- Hangs inside a hollow column and balances half of a 650 kg hoist carriage. Mass 280 to 310 kg, so that the empty carriage stays the heavier side.
- Datum: the column's axis. Inside, the column is 188 x 388 mm; flat bars on its wide walls leave 82 mm from the axis.
- Height at most 1,000 mm, to leave room for the travel.
- The chain pulls 57 mm in front of the axis, through an M20 anchor with 40 mm of thread.
- A plastic guide shoe, 20 mm thick, covers each end; its two M10 screws stand 130 mm before and behind the axis and reach 18 mm into the weight.
- Speed 0.42 m/s. 120 a year.

A solid steel slab packs the mass into the column without a mould. At 150 x 340 x 740 mm it weighs 296 kg.

The 150 mm thickness leaves 7 mm to the bars on the walls, and the 340 mm width leaves 24 mm at each narrow wall. The shoes do the guiding, so the flame-cut edges can stay rough.

The outline is cut from 150 mm mild steel plate. Only the ends are drilled: two M10 threads, 22 mm deep, in each for the shoes, and one M20 thread, 45 mm deep, on top for the anchor.

The chain's 57 mm offset tries to tilt the slab with 296 kg x 9.81 x 0.057 m = 165 Nm. The shoes sit 760 mm apart, so each presses on the column with about 220 N.

The part in build123d (millimetres):

```python
"""Counterweight. X points to the back, Y up from the lower end, Z through the thickness; the column's axis lies at X = 0, Z = 75."""

import math
from collections import namedtuple
from build123d import *

Y = Vector(0, 1, 0)
Z = Vector(0, 0, 1)
SIDES = (1, -1)
ON_FACE = (Align.CENTER, Align.CENTER, Align.MIN)
Chain = namedtuple("Chain", "name pitch roller pin height tooth plate rows")
Wheel = namedtuple("Wheel", "chain teeth")
PITCH = {5: 0.8, 6: 1, 8: 1.25, 10: 1.5, 12: 1.75, 14: 2, 16: 2, 18: 1, 20: 2.5, 24: 3}
CHAIN_16_DUPLEX = Chain("16B-2", 25.4, 15.9, 8.3, 21, 16, 7, (-16, 16))
HOIST_WHEEL = Wheel(CHAIN_16_DUPLEX, 28)
COLUMN_Y = 1435
HOIST_Y = 1265
WEIGHT = (150, 340, 740)


def pitch_radius(wheel):
    return wheel.chain.pitch / 2 / math.sin(math.pi / wheel.teeth)


def drilled(points, along, d, depth, **kind):
    """A row of like holes. kind: tap, blind, fit (kept free of paint) or sink (the countersink's diameter)."""
    return {"points": [Vector(p) for p in points], "along": along, "d": d, "depth": depth, **kind}


def tapped(points, along, d, depth, **kind):
    return drilled(points, along, d, depth, tap=True, **kind)


def add_holes(rows):
    """Drills the rows in the piece that is being built."""
    for row in rows:
        d, depth = row["d"], row["depth"]
        with Locations(*[Plane(p, z_dir=row["along"]) for p in row["points"]]):
            Cylinder(d / 2, depth, align=ON_FACE, mode=Mode.SUBTRACT)
            if "sink" in row:
                Cone(row["sink"] / 2, d / 2, (row["sink"] - d) / 2, align=ON_FACE, mode=Mode.SUBTRACT)
            if row.get("blind"):
                pitch = PITCH[d] if row.get("tap") else 0
                core = (d - pitch) / 2
                Cylinder(core, depth + 2 * pitch, align=ON_FACE, mode=Mode.SUBTRACT)
                with Locations((0, 0, depth + 2 * pitch)):
                    Cone(core, 0, core / math.tan(math.radians(59)), align=ON_FACE, mode=Mode.SUBTRACT)


def corners(x0, y0, x1, y1):
    return [(x0, y0), (x1, y0), (x1, y1), (x0, y1)]


def plate(outline, t, *holes, rounds=None, windows=(), slots=()):
    """A flat plate on Z = 0. rounds (by diameter), windows and slots are cut with it; holes are drilled after."""
    with BuildPart() as flat:
        with BuildSketch() as blank:
            Polygon(*outline, align=None)
            for d, points in (rounds or {}).items():
                with Locations(*points):
                    Circle(d / 2, mode=Mode.SUBTRACT)
            for x0, y0, x1, y1 in windows:
                with Locations(((x0 + x1) / 2, (y0 + y1) / 2)):
                    RectangleRounded(x1 - x0, y1 - y0, 4, mode=Mode.SUBTRACT)
            for centre, length, width in slots:
                with Locations(centre):
                    SlotOverall(length, width, mode=Mode.SUBTRACT)
        extrude(amount=t, dir=Z)
        add_holes(holes)
    flat.part.blank, flat.part.holes = blank.sketch, holes
    return flat.part


HOIST_R = pitch_radius(HOIST_WHEEL)
DROP_Y = HOIST_Y + HOIST_R
SHOE_BOLTS = [(0, side * 130) for side in SIDES]

thick, wide, high = WEIGHT
ends = [tapped([(y, z, thick / 2) for _, y in SHOE_BOLTS], way, 10, 22, blind=True) for z, way in ((0, Y), (high, -Y))]

result = plate(corners(-wide / 2, 0, wide / 2, high), thick, *ends, tapped([(DROP_Y - COLUMN_Y, high, thick / 2)], -Y, 20, 45, blind=True))
```
